At the end of a pneumatic piston's stroke, this hollow boss enters the piston and shuts off its main air outlet, so that the last 18 mm or more are cushioned. Take the cover's face as zero. The boss sits in a bore there, 14 mm wide and 7.5 mm deep, with an 11.8 mm recess going on to 9 mm; a 1 mm wire ring centred 1.85 mm deep holds it, and an O-ring of 1.5 mm cord seals it. The piston stops 0.5 mm from the face, with a 13.5 mm hole 27.5 mm deep and a floating rubber lip of 10.6 mm free diameter, 4.1 mm inside. Main air flows through the boss. Trapped air reaches 1.2 MPa outside it, and return air pushes it outward with about 40 N. It is greased, and 6,000 are needed a year.

The rubber lip rides on this part at every stroke end, so I want a smooth, slippery surface: moulded acetal.

It reaches 26 mm from the cover. The piston hole's floor stops 28 mm away, which leaves 2 mm. The outside is 11.8 mm at the root and narrows by half a degree a side for release. A 2 mm cone brings the tip to 9.8 mm, below the lip's 10.6 mm, so the lip is led on. Full contact runs from 24 mm to 4.6 mm, about 19 mm of cushioning.

The air hole tapers from 7.5 mm at the foot to 6.8 mm at the tip. Behind the cone the wall is about 2.2 mm, and 1.2 MPa presses it with only 3 MPa or so.

A shoulder 2.5 mm deep sits just behind the wire ring. The foot steps down to 11.6 mm for the O-ring, which gives 0.3 mm of squeeze, and a 20 degree nose leads it through the ring.

The model, in FreeCAD:

```python
"""Cushion boss. Sits in the cover, whose face lies at z = 0, and points out of it toward the piston along +z. Its gate lies on its tip, which touches nothing."""

import math
import FreeCAD as App
import Part
from FreeCAD import Vector

boss_d, boss_reach, boss_tip_d, boss_bore, boss_foot_bore = 11.8, 26, 9.8, 6.8, 7.5
boss_seat_d = 14
boss_seat_depth = 7.5
boss_shoulder, boss_step_d, boss_step = 2.5, 11.6, 2.2
boss_nose = 1.5
boss_nose_angle = 20
boss_foot = boss_seat_depth + boss_nose


def turned(outline):
    """A solid of revolution from (radius, length) corners."""
    corners = [Vector(r, 0, z) for r, z in outline]
    face = Part.Face(Part.makePolygon(corners + corners[:1]))
    return face.revolve(Vector(0, 0, 0), Vector(0, 0, 1), 360)


r, shank, step = boss_d / 2, boss_seat_d / 2 - 0.1, boss_step - boss_seat_depth
taper = (boss_reach + boss_shoulder) * math.tan(math.radians(0.5))
nose = boss_step_d / 2 - boss_nose * math.tan(math.radians(boss_nose_angle))
boss = turned([(boss_foot_bore / 2, -boss_foot), (nose, -boss_foot), (boss_step_d / 2, -boss_seat_depth), (boss_step_d / 2, step), (shank - 0.04, step),
               (shank, -boss_shoulder), (r, -boss_shoulder), (r - taper, boss_reach - 2), (boss_tip_d / 2, boss_reach),
               (boss_bore / 2, boss_reach)])

result = boss
Part.show(result)
```
